Servo motor shaft, 3000 rpm, 4 N m peak, 3000 a year. The pulley pulls with 400 N at z = -15, and thrust is 80 N. z runs rearward from the shoulder of the output end.

- Output: 14 k6 x 30, key 5 x 5 x 20 centred at z = -15, M5 centre thread.
- Seal for a 20 shaft, z = 1.8 to 8.8.
- Bearings, pressed on: 20 bore, z = 11 to 25, pushed on from the front; 15 bore, z = 98 to 109, from the rear. Retaining rings 20 x 1.2 in front of the first and 15 x 1 behind the second.
- Rotor core z = 43 to 79, pushed on from the rear, punched bore 22.96 to 23.02, with a tab 3.9 wide standing 1.2 inward. Rings 5 thick, bore 23, sit at both ends; core length may vary by half a millimetre.
- Encoder: taper 1:10, 9.25 at its mouth, z = 121, M5 screw.

Every piece must slide on from its own end, so the diameters fall both ways from a 27 mm collar between front bearing and core. The collar stops the bearing and, through the front ring, the core. I turn it from C45, harden the seal's track, then grind track and seats.

The highest nominal stress is at the root of the output end: 400 N x 15 mm over 269 mm³ is 22 MPa of bending, and the peak torque adds 4000 N mm over 539 mm³, or 7.4 MPa of shear. Together, √(22² + 3 x 7.4²) is 26 MPa, low for this steel.

The seal's track is 19.8, not 20, so the front bearing passes without scratching it. That is 0.07 below the h11 limit for such seals, so the lip's grip is to be tested. Unhardened C45 is under 25 HRC, over 20 short of the 45 that the track needs, and the lip would wear a groove into it. So the track is induction-hardened to at least 45 HRC from z = 3 to 7, at least 0.3 deep once ground: that covers the lip, at z = 3.8, and ends short of the retaining ring's groove. It is then plunge-ground to 19.8, Ra 0.2 to 0.8, so that no spiral marks carry water past the lip. The front bearing's seat is 20.01 and the rear one 15.01. Both have grooves for the retaining rings.

The core's seat is knurled and 23.05 over its crests, which bite 0.03 to 0.09 into the punched bores. It runs to z = 86, 2 more than core and rings need, so the rear ring can follow the core's real length. A 4 mm keyway for the tabs runs out at the rear.

The taper is bored into the tail, with the M5 thread deeper in.

CAD program (CadQuery, mm):

```python
"""Shaft. The knurled seat of the core is drawn plain, at the diameter of its crests"""

from math import radians, tan
import cadquery as cq

SEAL_BORE = 20
LEAD = 0.5  # lead-in chamfer
PITCH = {2.5: 0.45, 3: 0.5, 4: 0.7, 5: 0.8}
M5_CLOSE = 5.3
DRILL_POINT = 140
SHEET, LAMINATIONS = 0.5, 72  # with its varnish; stator and half cores are stacked to height within half a sheet, so the count may vary
STACK_AT, STACK = 43, SHEET * LAMINATIONS
STACK_END = STACK_AT + STACK
END_D, END_L = 14, 30  # IEC 60072 shaft end 14 k6 x 30
CENTRE_D, CENTRE_ANGLE, CENTRE_DEPTH, END_THREAD, END_DRILL = 8.1, 60, 4, 12.5, 17  # centre hole DIN 332 DS M5
KEY_W, KEY_L, KEY_DEPTH, KEY_AT = 5, 20, 3, -15  # DIN 6885 A 5 x 5 x 20
TRACK_D, SHOULDER_D, TRACK_AT = SEAL_BORE - 0.2, 17.7, 2.3  # the bearing passes over the seal's track without touching it; lead-in to DIN 3760; track induction-hardened to at least 45 HRC, then plunge-ground
FRONT_BEARING, REAR_BEARING = (20, 28.6, 47, 14), (15, 21.4, 35, 11)  # bore, inner ring, outside, width: 6204 and 6202
FRONT_BEARING_AT = 11
REAR_BEARING_AT = 98
SEAT_PRESS = 0.01
FRONT_BEARING_END, REAR_BEARING_END = FRONT_BEARING_AT + FRONT_BEARING[3], REAR_BEARING_AT + REAR_BEARING[3]
FRONT_CLIP_D, FRONT_CLIP_T, REAR_CLIP_D, REAR_CLIP_T, CLIP_PLAY = 19, 1.2, 14.3, 1, 0.1  # DIN 471 20 x 1.2 and 15 x 1 secure the pressed inner rings
COLLAR_D, REAR_NECK_D, TAIL_END_D, SHAFT_END = 27, 19, 14.8, 121
TAPER_D = 9.25
TAPER = 0.1
TAPER_DEPTH = 11
TAPER_THREAD = 22
TAPER_DRILL = 25
RING_BORE, RING_PRESS = 23, 0.05  # bored H7
CORE_SEAT_D = RING_BORE + RING_PRESS
CORE_PRESS = 0.09
CORE_BORE = CORE_SEAT_D - CORE_PRESS
TAB_W = 3.9
TAB_H = 1.2
TAB_PLAY = 0.1
RING_T = 5
STACK_PLAY = 2
CORE_SEAT_AT, CORE_SEAT_END = STACK_AT - RING_T, round(STACK_END + RING_T + STACK_PLAY)


def turned(profile):
    """A profile of (radius, z) corners, turned about z."""
    return cq.Workplane("XZ").polyline(profile).close().revolve(360, (0, 0, 0), (0, 1, 0))


def point_of(d):
    return d / 2 / tan(radians(DRILL_POINT / 2))


def tapped(d, thread, depth):
    """A blind tapped hole from z = 0 toward -z."""
    core = d - PITCH[d]
    return turned([(0, 0), (0, -depth - point_of(core)), (core / 2, -depth), (core / 2, -thread), (d / 2, -thread), (d / 2, 0)])


FRONT_SEAT_D, REAR_SEAT_D = FRONT_BEARING[0] + SEAT_PRESS, REAR_BEARING[0] + SEAT_PRESS
SHAFT_GROOVES = [(FRONT_CLIP_D, FRONT_BEARING_AT - FRONT_CLIP_T - CLIP_PLAY, FRONT_BEARING_AT), (REAR_CLIP_D, REAR_BEARING_END, REAR_BEARING_END + REAR_CLIP_T + CLIP_PLAY)]
TAB_FLOOR = CORE_BORE / 2 - TAB_H - 0.3
TAB_WAY = (STACK_AT - TAB_W / 2, CORE_SEAT_END + TAB_W)  # the keyway for the laminations' tabs runs out at the rear


def shaft_front_profile():
    """Shaft end, shoulder, seal track, bearing seat, collar; track and seat meet at the retaining ring's groove."""
    end, track, seat, collar = END_D / 2, TRACK_D / 2, FRONT_SEAT_D / 2, COLLAR_D / 2
    return [(end - LEAD, -END_L), (end, LEAD - END_L), (end, 0), (SHOULDER_D / 2, 0), (track, TRACK_AT), (track, FRONT_BEARING_AT - 2 * LEAD), (seat, FRONT_BEARING_AT - LEAD),
            (seat, FRONT_BEARING_END), (collar, FRONT_BEARING_END), (collar, CORE_SEAT_AT)]


def shaft_rear_profile():
    tail, seat, neck, core, seat_end = TAIL_END_D / 2, REAR_SEAT_D / 2, REAR_NECK_D / 2, CORE_SEAT_D / 2, REAR_BEARING_END + 3
    return [(tail - LEAD, SHAFT_END), (tail, SHAFT_END - LEAD), (tail, seat_end + LEAD), (seat, seat_end), (seat, REAR_BEARING_AT), (neck, REAR_BEARING_AT),
            (neck, CORE_SEAT_END + 2 * LEAD), (core - LEAD, CORE_SEAT_END + 2 * LEAD), (core, CORE_SEAT_END), (core, CORE_SEAT_AT)]


def taper_profile():
    return [(TAPER_D / 2, SHAFT_END), ((TAPER_D - TAPER * TAPER_DEPTH) / 2, SHAFT_END - TAPER_DEPTH)]


def centre_profile():
    cone = (CENTRE_D - M5_CLOSE) / 2 / tan(radians(CENTRE_ANGLE / 2))
    return [(0, CENTRE_DEPTH + point_of(M5_CLOSE) - END_L), (M5_CLOSE / 2, CENTRE_DEPTH - END_L), (M5_CLOSE / 2, cone - END_L), (CENTRE_D / 2, -END_L)]


def keyway(length, width, floor, at):
    """A round-ended cutter along z, from y = floor outward."""
    plane = cq.Plane(origin=(0, floor, at), xDir=(0, 0, 1), normal=(0, 1, 0))
    return cq.Workplane(plane).slot2D(length, width).extrude(KEY_W)


body = turned([*centre_profile(), *shaft_front_profile(), *shaft_rear_profile()[::-1], *taper_profile(), (0, SHAFT_END - TAPER_DEPTH)])
front_thread, rear_thread = tapped(5, END_THREAD, END_DRILL), tapped(5, TAPER_THREAD, TAPER_DRILL)

shaft = body
for d, start, end in SHAFT_GROOVES:
    shaft = shaft.cut(cq.Workplane("XY", origin=(0, 0, start)).circle(COLLAR_D / 2).circle(d / 2).extrude(end - start))

shaft = (
    shaft
    .cut(front_thread.rotate((0, 0, 0), (1, 0, 0), 180).translate((0, 0, -END_L)))
    .cut(rear_thread.translate((0, 0, SHAFT_END)))
    .cut(keyway(KEY_L, KEY_W, END_D / 2 - KEY_DEPTH, KEY_AT))
    .cut(keyway(TAB_WAY[1] - TAB_WAY[0], TAB_W + TAB_PLAY, TAB_FLOOR, sum(TAB_WAY) / 2))
)

result = shaft
```
